This is the front shell of a serving robot's column, the face that guests see, so no screw may show in it. Heights are from the floor, depths forward from the seam with the rear shell. There the outline is 380 mm wide, with 55 mm corner radii at its top, which is 1,080 mm high; the column stands on a deck at 322 mm. A display's glass lies 66.5 mm deep, and its picture, 258 × 458 mm, is centred at 713 mm. A 14 mm camera looks out at 1,002 mm. The robot's head, 300 mm wide with well-rounded corners, dips into the column down to about 1,027 mm. From the rear shell, six screw wells reach 42 mm forward, 168 mm to each side at 420, 640 and 960 mm. Two shells go into each set, 2,000 a year.

A large, rounded, visible shell with bosses inside calls for injection moulding. ABS gives the white surface without paint, and the wall is 3 mm.

The shell is 70 mm deep, so its inner face stands 0.5 mm before the display's glass. Its front edges have a 44 mm radius, its sides and foot are drafted, and it ends 0.2 mm above the deck. The window is as large as the picture, 258 × 458 mm, and hides the display's frame; its 34 mm corner radii also cover the picture's corners. The camera's hole is 14.1 mm.

The screws come from behind. Six bosses start 42 mm from the seam, where the wells end, and run into the wall. Their tapered holes, 3.2 mm at the mouth, take 4.2 mm tapping screws, which spares inserts.

A notch 306 mm wide, open at the top and down to 1,020 mm, with 66 mm corner radii, makes room for the head: 3 mm to each side and about 7 below.

The model, in CadQuery:

```python
"""Column front, lying on its back: y is the height from the floor, and z, here called up, the depth forward from the seam."""

import math
import cadquery as cq

WALL = 3
DRAFT = math.tan(math.radians(1))


def four(x, y):
    return [(x, y), (-x, y), (-x, -y), (x, -y)]


def pair(x, y=0):
    return [(x, y), (-x, y)]


def swept(points, core, radius=0):
    """The half section (r, z) carried round a rectangle of half sizes core; radius rounds its outer top corner."""
    a, b = core
    profile = cq.Sketch().polygon([*points, points[0]])
    if radius:
        profile = profile.vertices(">(1,1,0)").fillet(radius)
    section = cq.Workplane("XZ").placeSketch(profile)

    low, high = points[0][1], points[-1][1]
    body = cq.Workplane("XY", origin=(0, 0, low)).box(2 * a, 2 * b, high - low, centered=(True, True, False))
    for k, ((x, y), run) in enumerate(zip(four(a, b), (2 * b, 2 * a, 2 * b, 2 * a))):
        side = section.revolve(90, (0, 0), (0, 1)).union(section.extrude(run))
        body = body.union(side.rotate((0, 0, 0), (0, 0, 1), 90 * k).translate((x, y, 0)))
    return body


EYE_D = 14
DECK_TOP = 322
COLUMN_HALF = 190
COLUMN_H = 1080
COLUMN_DEEP = 70
COLUMN_CORE, COLUMN_MID = (COLUMN_HALF - 55, 400), COLUMN_H - 455
COLUMN_FRONT = [(55, 0), (53.8, COLUMN_DEEP, 44), (0, COLUMN_DEEP)]
AD_Z = 713
AD_WINDOW = (258, 458)
COLUMN_SCREWS, BOSS_Z = [p for z in (420, 640, 960) for p in pair(168, z)], 42
COLUMN_EYE_Z, NOTCH_Z = 1002, 1020


def pod(wall=0):
    """The column shell's skin; with wall, the room inside it."""
    (r0, _), (r1, top, radius), _ = COLUMN_FRONT
    slope = (r0 - r1) / top
    r0 -= wall * math.hypot(1, slope)
    rim = -1 if wall else 0
    top -= wall
    points = [(0, rim), (r0 - slope * rim, rim), (r0 - slope * top, top), (0, top)]
    return swept(points, COLUMN_CORE, radius - wall).translate((0, COLUMN_MID, 0))


# cuts the column shell off, with draft, where it stands on the deck
column_foot = (
    cq.Workplane(cq.Plane((0, DECK_TOP + 0.2, 0), (1, 0, 0), (0, 1, -0.6 * DRAFT)))
    .rect(1000, 1000)
    .extrude(-300)
)

# the head sits in this notch
notch = swept([(0, -5), (66, -5), (66 + 120 * DRAFT, 115), (0, 115)], (87, 34)).translate((0, NOTCH_Z + 100, 0))

window = (
    cq.Workplane("XY", origin=(0, AD_Z, COLUMN_DEEP - 5))
    .rect(*AD_WINDOW)
    .extrude(35)
    .edges("|Z")
    .fillet(34)
)

eye = cq.Workplane("XY", origin=(0, COLUMN_EYE_Z, 0)).circle((EYE_D + 0.1) / 2).extrude(100)

boss = (
    cq.Workplane("XZ")
    .polyline([(1.6, 0), (3.7, 0), (4, 28), (1.3, 28)])
    .close()
    .revolve(360, (0, 0), (0, 1))
    .val()
)
bosses = (
    cq.Workplane("XY", origin=(0, 0, BOSS_Z))
    .pushPoints(COLUMN_SCREWS)
    .eachpoint(lambda loc: boss.moved(loc), True)
    .combine()
    .intersect(pod(WALL / 2))
)

result = (
    pod()
    .cut(column_foot)
    .cut(notch)
    .cut(pod(WALL))
    .cut(window)
    .cut(eye)
    .union(bosses)
)
```
